Inside a patrol robot's body, three electronic units need a second storey above the main computer.

Origin: the middle of the storey, x across, y to the rear.
- It rests on four M5 hexagon posts at x = ±113, y = ±113.
- Video recorder, 1.15 kg: screws at x = ±99, y = 7 and 77.
- Router, 0.26 kg: screws at x = -98 and -10, y = -66.
- Fuse block, 0.17 kg: screws at x = 10 and 98, y = -66.
- All units have 3 mm ears and M4 x 10 screws, put in from above. There is no room for a hand below.
- The space is 300 mm wide and 280 mm long.
- Jolts of 3 g from steps; sheltered, but damp.

One per robot, 100 a year.

With no hand room below, nuts are out, and the M4 threads must be in the shelf itself. That sets the thickness: 6 mm of 5052 aluminium gives each M4 one and a half diameters of thread. The screws reach 7 mm below the ears, so they use all of it.

The plate is a laser-cut square, 250 x 250 mm with R10 corners, which leaves 12 mm from the post holes' centres to the edges. Those four holes are 5.5 mm, for M5 screws. The eight threads are drilled and tapped in a jig.

At 3 g the units weigh only 46 N, so the plate is stiffer than the load asks. Three windows under the units, one 150 x 70 and two 56 x 50 mm, take out about 0.26 kg between the screws. The aluminium stays bare inside the body.

The part in CadQuery (millimetres):

```python
"""Shelf, drawn about the brief's origin with z = 0 on its underside. The places of windows, posts and units are first given in the robot's coordinates, where the shelf's middle is at y = 68."""

import cadquery as cq

SHELF_T, SHELF_Y, SHELF = 6, 68, (250, 250)
SHELF_WINDOWS = ((0, 110, 150, 70), (-54, 2, 56, 50), (54, 2, 56, 50))  # under its units: x and y in the robot's coordinates, length, width

BOTH = (1, -1)


def oblong(width, length, radius):
    return cq.Sketch().rect(width, length).vertices().fillet(radius)


CASES = {
    "Video recorder": (186, 100, 40, 70),
    "Router": (76, 70, 28, 0),
    "Fuse block": (76, 70, 30, 0),
}
EAR = 11
CASE_PLACES = {
    "Video recorder": (0, 110),
    "Router": (-54, 2),
    "Fuse block": (54, 2),
}


def ear_holes(name):
    length, _, _, across = CASES[name]
    return [(i * (length + EAR + 1) / 2, y) for i in BOTH for y in ((-across / 2, across / 2) if across else (0,))]


def case_screws(*names):
    return [(CASE_PLACES[name][0] + x, CASE_PLACES[name][1] + y) for name in names for x, y in ear_holes(name)]


SHELF_THREADS = [(x, y - SHELF_Y) for x, y in case_screws("Video recorder", "Router", "Fuse block")]

result = cq.Workplane("XY").placeSketch(oblong(*SHELF, 10)).extrude(SHELF_T)

for x, y, length, width in SHELF_WINDOWS:
    window = cq.Workplane("XY", origin=(x, y - SHELF_Y, 0)).placeSketch(oblong(length, width, 10)).extrude(SHELF_T)
    result = result.cut(window)

result = (
    result.faces(">Z").workplane(origin=(0, 0, SHELF_T))
    .pushPoints(SHELF_THREADS)
    .hole(4)
    .faces(">Z").workplane(origin=(0, 0, SHELF_T))
    .rarray(SHELF[0] - 24, SHELF[1] - 24, 2, 2)
    .hole(5.5)
)
```
